Two arms, a neck and some electronics hang on one upright plate in a robot's chest, and the plate hangs on the lift. Positions (x, z) are from the centreline, at the height of the lowest lift screw.

- Lift: two vertical blades, 12 thick, behind the plate, with M6 threads at x = ±84, z = 0, 43, 85. Both arms stretched forward with their loads give 130 N m here.
- Shoulder blocks in front, M6 threads: (±70.7, 180.2), (±97.7, 148.1), (±124.7, 115.9).
- Neck shelf in front, M6 threads: (±35, 233).
- Rear shell posts behind, M4 threads: (±50, 15), (±40, 195).
- Cable grommets for 20 mm holes: (±84, 118).
- Electronics on the front, M4 screws: (±30, −5), (0, 20), (0, 90), (0, 110), (0, 180).

100 robots a year.

Every neighbour meets the plate at a flat face, so it stays flat: 8 mm 6061, laser-cut, with no bends and no machined pockets.

The outline follows the screws. It is widest, 300 mm, where the lowest shoulder screws lie, and slopes up to the neck about 14 mm outside the row of shoulder screws. Corners are rounded to 8 mm.

Each blade takes half the moment, 65 N m. Tipping about the blade's lower end, 15 mm below the first screw, the top screw pulls with 65,000 × 100 / (15² + 58² + 100²) = 0.48 kN, which is little for an M6.

Structural screws pass through 6.6 mm holes into threads in the neighbours. That leaves room to align shoulders and blades before tightening. The light electronics screw into M4 threads in the plate itself, so they can be changed from the front with the rear shell in place.

The part in build123d (millimetres):

```python
"""Chest back plate, drawn where it stands in the robot: z = 0 is the floor, the lowest lift screws lie at z = 1545, and the front is toward -y."""

import math
from collections import namedtuple
from build123d import *

BOTH = (-1, 1)
CLEAR = {2: 2.4, 2.5: 2.9, 3: 3.4, 4: 4.5, 5: 5.5, 6: 6.6, 8: 9, 10: 11}
SHOULDER_NECK = 92
FOOT_L = 98
ARM_PLANE, SHOULDER_X, SHOULDER_Z, SHOULDER_RISE = -305, 249, 1820, 40
FLOOR_Z = 29
FLOOR_T = 4
FLOOR_TOP = FLOOR_Z + FLOOR_T
DECK_Z = 316.5
DECK_PLATE_T = 10
SLOT_X = 84
BLADE_Z = (1530, 1645)
BLADE_SCREWS = (1545, 1588, 1630)
HARNESS_Z = 1663
FRAME_W = 112
BACK_T = 8
SHOULDER_BLOCK = (112, 15)
SHELF_Z = 1772
SHELF = (100, 12)
SHELL_POSTS = ((-50, 1560), (50, 1560), (-40, 1740), (40, 1740))


def across_y(y):
    """A sketch plane at y whose axes are x and z; it looks toward the front."""
    return Plane.XZ.offset(-y)


def mirrored(half):
    """A whole outline from its right half, which runs from the bottom up."""
    return [*half, *((-p[0], *p[1:]) for p in half[::-1])]


def rounded(points, radii):
    """A face through points, each corner rounded by its radius."""
    spots, edges, ends = [Vector(p[0], p[1]) for p in points], [], []
    for k, (spot, r) in enumerate(zip(spots, radii)):
        a, b = (spots[k - 1] - spot).normalized(), (spots[(k + 1) % len(spots)] - spot).normalized()
        half = math.radians(a.get_angle(b)) / 2
        ends.append((spot + a * (r / math.tan(half)), spot + (a + b).normalized() * (r / math.sin(half) - r), spot + b * (r / math.tan(half))))
    for k, r in enumerate(radii):
        edges += [Edge.make_three_point_arc(*ends[k])] if r else []
        edges.append(Edge.make_line(ends[k][2], ends[(k + 1) % len(ends)][0]))
    return Face(Wire(edges))


Unit = namedtuple("Unit", "name size place grams finish fins")
DECK_FACE = DECK_Z + DECK_PLATE_T
UNITS = {
    "Main contactor": Unit("DC contactor 48 V 100 A, two poles, 24 V coil", (60, 50, 70), Pos(-55, -125, FLOOR_TOP), 450, "black plastic", 0),
    "Fuse block": Unit("fuse block 58 V: 60 A main fuse, 7.5 A for the logic supply, and 15 A with a blocking diode each for dock and socket", (70, 50, 36), Pos(55, -338, FLOOR_TOP), 180, "black plastic", 0),
    "Drive fuse block": Unit("fuse block 58 V: 15 A for each wheel and for the lift, 25 A for the arm supply", (70, 50, 36), Pos(-55, -338, FLOOR_TOP), 140, "black plastic", 0),
    "Safety relay": Unit("two-channel safety relay 24 V 2 W, with instant contacts and contacts delayed by 1.5 s", (70, 90, 24), Pos(-55, -245, FLOOR_TOP), 190, "yellow plastic", 0),
    "Base controller": Unit("navigation controller with inertial unit, 24 V 15 W", (76, 120, 42), Pos(58, -245, FLOOR_TOP), 600, "blue anodised aluminium", 6),
    "Arm supply": Unit("DC-DC converter 48 V to 36 V, 800 W", (190, 100, 46), Pos(0, -290, DECK_Z) * Rot(180, 0, 0), 1300, "aluminium", 14),
    "Lift driver": Unit("servo driver 48 V 30 A peak, CAN, brake output, force limit, stop input", (96, 64, 36), Pos(-66, 50, DECK_FACE), 380, "black anodised aluminium", 8),
    "Logic supply": Unit("DC-DC converter 48 V to 24 V and 12 V, 240 W, with remote on/off input", (96, 64, 32), Pos(66, 50, DECK_FACE), 420, "aluminium", 8),
    "Computer": Unit("embedded AI computer 64 GB, 12 V 60 W, with fan and wireless", (104, 104, 68), Pos(-64, 230, DECK_FACE), 1100, "dark grey anodised aluminium", 9),
    "Ethernet switch": Unit("Ethernet switch, 8 ports, 12 V 4 W", (96, 70, 28), Pos(66, 240, DECK_FACE), 260, "black paint", 0),
    "Brake supply": Unit("DC back-up supply 24 V 3 A with its own 0.8 Ah NiMH pack and charger, and three fused outputs, each switched by a contact", (110, 56, 30), Pos(222, 130, DECK_FACE) * Rot(0, 0, 90), 340, "grey plastic", 0),
    "Arm controller": Unit("arm controller, Ethernet to CAN with 120 ohm terminator, 36 V 8 W, with slow 10 A fuse, 39 V brake chopper, stop input and brake release input", (96, 56, 30), None, 280, "aluminium", 6),
    "Wheel driver": Unit("servo driver 48 V 20 A peak, CAN, brake output with release input, stop input", (110, 72, 32), None, 380, "black anodised aluminium", 8),
    "USB hub": Unit("USB 3 hub, 12 V 10 W, with a data port for bus servos", (60, 36, 18), None, 70, "black plastic", 0),
    "Neck supply": Unit("DC-DC converter 36 V to 12 V, 75 W, current-limited", (50, 30, 18), None, 70, "black anodised aluminium", 0),
    "Chest terminal block": Unit("terminal block 36 V 20 A, a supply pair and a CAN pair for each arm", (60, 30, 20), None, 60, "grey plastic", 0)}
NECK_SUPPLY_Z = 1540
HUB_Z = 1600
TERMINAL_Z = 1690


def unit_holes(piece):
    return [(i * (UNITS[piece].size[0] / 2 + 5), 0) for i in BOTH]


BACK_Y = ARM_PLANE + FRAME_W / 2


def arm_foot(sign):
    """Where an arm's first joint has its seam; z points out along the first axis."""
    return Pos(sign * SHOULDER_X, ARM_PLANE, SHOULDER_Z) * Rot(0, sign * (90 - SHOULDER_RISE), 0) * Pos(0, 0, -SHOULDER_NECK)


BLOCK_SEATS = [arm_foot(i) * Pos(0, 0, -FOOT_L) for i in BOTH]
BLOCK_EDGE_SCREWS = [(x, -SHOULDER_BLOCK[1] / 2) for x in (-42, 0, 42)]
FRAME_SCREWS = [*((p.X, p.Z) for seat in BLOCK_SEATS for x, z in BLOCK_EDGE_SCREWS for p in [(seat * Pos(x, 0, z)).position]), *((i * 35, SHELF_Z + SHELF[1] / 2) for i in BOTH)]
FRAME_OUTLINE = mirrored([(100, BLADE_Z[0] - 6), (150, 1652), (66, 1754), (58, 1806)])

with BuildPart() as part:
    with BuildSketch(across_y(BACK_Y + BACK_T)):
        add(rounded(FRAME_OUTLINE, [8] * 8))
        for d, places in ((CLEAR[6], [*FRAME_SCREWS, *((i * SLOT_X, z) for i in BOTH for z in BLADE_SCREWS)]), (CLEAR[4], SHELL_POSTS), (20, [(i * SLOT_X, HARNESS_Z) for i in BOTH]),
                          (4, [(x, NECK_SUPPLY_Z) for x, _ in unit_holes("Neck supply")]),
                          (4, [(0, z + up) for piece, z in (("USB hub", HUB_Z), ("Chest terminal block", TERMINAL_Z)) for up, _ in unit_holes(piece)])):
            with Locations(*places):
                Circle(d / 2, mode=Mode.SUBTRACT)
    extrude(amount=BACK_T)

result = part.part
```
